- Needed: the wheel of a car's centrifugal cabin blower, 350 m³/h against 550 Pa at about 3,500 rpm, clockwise seen from the inlet.
- Datum: shaft axis, and the shoulder where the shaft's flat begins as height 0, positive toward the inlet.
- Shaft: 8 mm, flat 2.5 from the axis, ending at 32.5. A push-on clip, 17 across, needs a face at 28.
- Motor and holder below: bearing nose 26 across up to -3, with a 16 mm hole; can 68 across up to -15; a collar 84 across up to -26; flange up to -42.5. Keep 2 mm clear all round.
- Motor's cooling air: it leaves the can under the wheel, through six 8 mm vents 21.5 from the axis, and must get out through the hub.
- Casing: the wheel passes a 157 mm opening, and the inlet wall lies at 44.
- Torque 0.4 N m running, 1.2 at a hot start.
- Air from -30 to 70 °C. Rain drips on it from above and should be thrown outward.
- 200,000 a year.

I mould the wheel in polypropylene, in one piece. At 150.6 mm it passes the opening with 3.2 mm all round. Forty-one forward-curved blades give the pressure at this modest speed.

The hub is a dome over the motor's nose, which saves length and sheds drips; it has four holes, about 8.5 mm where they pierce it, which let out the motor's cooling air. At rest a drip can fall through one onto the can, outside its vents. Its rim is 134 mm across and the inlet ring's bore 138, so the mould opens straight, without slides. For the same reason each blade tapers, its inner part from 2.2 to 1 mm toward the inlet and its outer part from 2.2 to 0.8 mm toward the motor.

The boss grips the shaft over 23 mm with 0.1 mm of press, and stands on the flat's shoulder. The flat is 6.2 mm wide, so its edge bears 12 x 400 / (23 x 6.2²), about 5 MPa, running and 16 MPa at a hot start. That is high for hot polypropylene and needs an endurance run. Six ribs tie boss to dome.

The model, in CadQuery:

```python
"""Wheel, built about z, the shaft's axis, with +z toward the inlet; the brief's height 0 is z = 112 (BOSS_Z)."""

import math
import cadquery as cq

WALL = 2
DRAFT = 1
FINE_DRAFT = 0.5
RIB_T = 1.3
WHEEL_R, BLADES, BLADE_AT, BLADE_Z = 75, 41, -84, 75.5
BLADE_R, BLADE_BEND, BLADE_TURN = 64, 11, 64
BLADE_T = (2.2, 1)  # half a degree of draft leaves a low ridge, faired at 15 degrees, along each blade's parting line
RING_R, RING_T, RING_Z, WHEEL_TOP = 69, 1.8, 142.5, 151.5
HUB_R, HUB_Z, HUB_TOP, HUB_KNEE, HUB_FOOT, HUB_BENDS = 67, 80.5, 135.5, (21.5, 127.5), 54.5, (35, 15)
HUB_HOLES, HUB_HOLE_R, HUB_HOLE_D, HUB_HOLE_AT = 4, 32.5, 9, -66
BOSS_R, BOSS_Z, BOSS_TOP, HUB_RIBS, HUB_RIB_R, HUB_RIB_Z = 7, 112, 140, 6, 25, 119  # boss and ribs under the hub
GRIP_Z, WHEEL_PRESS, DEGATE_D = (114, 137), 0.1, 8.5  # the flat bears 5 MPa running and 16 MPa at a start
SHAFT_D = 8
FLAT = 2.5


def turned(points):
    """A full turn of the upright outline through (x, z), or (x, z, corner radius)."""
    outline = cq.Sketch().polygon([p[:2] for p in [*points, points[0]]])
    for x, z, corner in (p for p in points if len(p) == 3):
        outline = outline.vertices(cq.NearestToPointSelector((x, z, 0))).fillet(corner).reset()
    return cq.Workplane("XZ").placeSketch(outline).revolve(360, (0, 0, 0), (0, 1, 0))


def fin(points, thick, root, tip):
    """A rib of that upright outline, thick at the height root and tapering toward the height tip."""
    half = thick / 2
    tip_half = half - abs(root - tip) * math.tan(math.radians(FINE_DRAFT))
    taper = (
        cq.Workplane("YZ")
        .polyline([(-half, root), (half, root), (tip_half, tip), (-tip_half, tip)])
        .close()
        .extrude(2 * HUB_RIB_R)
    )
    return cq.Workplane("XZ").polyline(points).close().extrude(thick, both=True).intersect(taper)


def blade_section(z, inner, outer, parting):
    """A forward-curved blade at height z, radial at its root: inner thick over the hub, fairing into outer thick under the ring; it is thickest at the radius parting."""
    reach = math.hypot(BLADE_R, BLADE_BEND)

    def at(angle, off):
        arm, turn = BLADE_BEND + off, math.radians(angle)
        return (BLADE_R + arm * math.sin(turn), -BLADE_BEND + arm * math.cos(turn))

    def reaching(radius, off):
        arm = BLADE_BEND + off
        return math.degrees(math.atan(BLADE_BEND / BLADE_R) + math.asin((radius**2 - reach**2 - arm**2) / (2 * arm * reach)))

    def side(a, b):
        start, end, crest = reaching(HUB_R - 0.2, a), reaching(RING_R + 0.2, b), math.copysign(max(inner, outer) / 2 + 0.07, a)
        return [at(0, a), at(start / 2, a), at(start, a), at(reaching(parting, crest), crest),
                at(end, b), at((end + BLADE_TURN) / 2, b), at(BLADE_TURN, b)]

    p, q = side(inner / 2, outer / 2), side(-inner / 2, -outer / 2)
    turn = math.radians(BLADE_TURN)
    x, y = at(BLADE_TURN, 0)
    nose = (x + outer / 2 * math.cos(turn), y - outer / 2 * math.sin(turn))
    return (
        cq.Workplane("XY", origin=(0, 0, z))
        .moveTo(*p[0])
        .threePointArc(p[1], p[2])
        .lineTo(*p[3])
        .lineTo(*p[4])
        .threePointArc(p[5], p[6])
        .threePointArc(nose, q[6])
        .threePointArc(q[5], q[4])
        .lineTo(*q[3])
        .lineTo(*q[2])
        .threePointArc(q[1], q[0])
        .threePointArc((BLADE_R - inner / 2, 0), p[0])
        .close()
        .val()
    )


def hub_holes():
    depth = HUB_KNEE[1] - HUB_Z
    hole = cq.Solid.makeCone(
        HUB_HOLE_D / 2,
        HUB_HOLE_D / 2 - depth * math.tan(math.radians(DRAFT)),
        depth,
        cq.Vector(0, 0, HUB_KNEE[1]),
        cq.Vector(0, 0, -1),
    )
    return cq.Workplane("XY").polarArray(HUB_HOLE_R, HUB_HOLE_AT, 360, HUB_HOLES).eachpoint(lambda loc: hole.moved(loc))


def make_wheel():
    """Straight pull: over the hub the blades taper toward the inlet, under the ring toward the motor."""
    thick, thin = BLADE_T
    sections = [
        blade_section(BLADE_Z, thick - 0.2, thin - 0.2, HUB_R),
        blade_section(HUB_Z + 1, thick, thin, HUB_R),
        blade_section(RING_Z + 1, thin, thick, RING_R),
    ]
    blade = cq.Workplane(obj=cq.Solid.makeLoft(sections, True)).intersect(
        turned([(0, BLADE_Z), (WHEEL_R, BLADE_Z, 4.5), (WHEEL_R + 1, WHEEL_TOP), (0, WHEEL_TOP)])
    )

    # domed hub, boss and ribs
    wheel = turned([(0, HUB_TOP), (*HUB_KNEE, HUB_BENDS[0]), (HUB_FOOT, HUB_Z + WALL, HUB_BENDS[1]), (HUB_R, HUB_Z + WALL), (HUB_R, HUB_Z),
                    (HUB_FOOT - 1, HUB_Z, HUB_BENDS[1] + WALL), (HUB_KNEE[0] - 1.2, HUB_KNEE[1] - 1.7, HUB_BENDS[0] - WALL), (0, HUB_TOP - 2.1)])
    wheel = wheel.union(turned([(0, BOSS_Z), (BOSS_R - 0.2, BOSS_Z), (BOSS_R + 0.1, HUB_TOP - 3.5), (BOSS_R - 0.1, BOSS_TOP), (0, BOSS_TOP)]))
    rib = fin([(BOSS_R - 1, HUB_RIB_Z), (HUB_RIB_R, HUB_RIB_Z), (HUB_RIB_R, 120.5), (17, 127), (BOSS_R - 1, HUB_TOP - 3)], RIB_T, HUB_TOP, BOSS_Z)
    wheel = wheel.union(cq.Workplane("XY").polarArray(0, 0, 360, HUB_RIBS).eachpoint(lambda loc: rib.val().moved(loc)))

    # bore: a tapered lead-in, the grip on the shaft's flat, and a round mouth where the sprue is drilled out
    mouth = cq.Workplane("XY", origin=(0, 0, GRIP_Z[1])).circle(DEGATE_D / 2).extrude(BOSS_TOP - GRIP_Z[1])
    lead = (GRIP_Z[0] - BOSS_Z) * math.tan(math.radians(5))
    bore_r, flat = (SHAFT_D - WHEEL_PRESS) / 2, FLAT - WHEEL_PRESS / 2
    bore = turned([(0, BOSS_Z), (bore_r + lead, BOSS_Z), (bore_r, GRIP_Z[0]), (bore_r, GRIP_Z[1]), (0, GRIP_Z[1])]).intersect(
        cq.Workplane("XZ")
        .polyline([(-SHAFT_D, BOSS_Z), (flat + lead, BOSS_Z), (flat, GRIP_Z[0]), (flat, GRIP_Z[1]), (-SHAFT_D, GRIP_Z[1])])
        .close()
        .extrude(SHAFT_D, both=True)
    )
    wheel = wheel.cut(bore).cut(mouth).cut(hub_holes())

    # stepped inlet ring and blades
    wheel = wheel.union(
        turned([(RING_R, RING_Z), (WHEEL_R + 0.3, RING_Z), (WHEEL_R + 0.2, RING_Z + WALL - 0.4), (WHEEL_R - 0.4, RING_Z + WALL),
                (RING_R + RING_T + 0.8, RING_Z + WALL), (RING_R + RING_T, RING_Z + WALL + 0.8), (RING_R + RING_T - 0.1, WHEEL_TOP), (RING_R + 0.2, WHEEL_TOP)])
    )
    return wheel.union(cq.Workplane("XY").polarArray(0, BLADE_AT, 360, BLADES).eachpoint(lambda loc: blade.val().moved(loc)))


result = make_wheel()
```
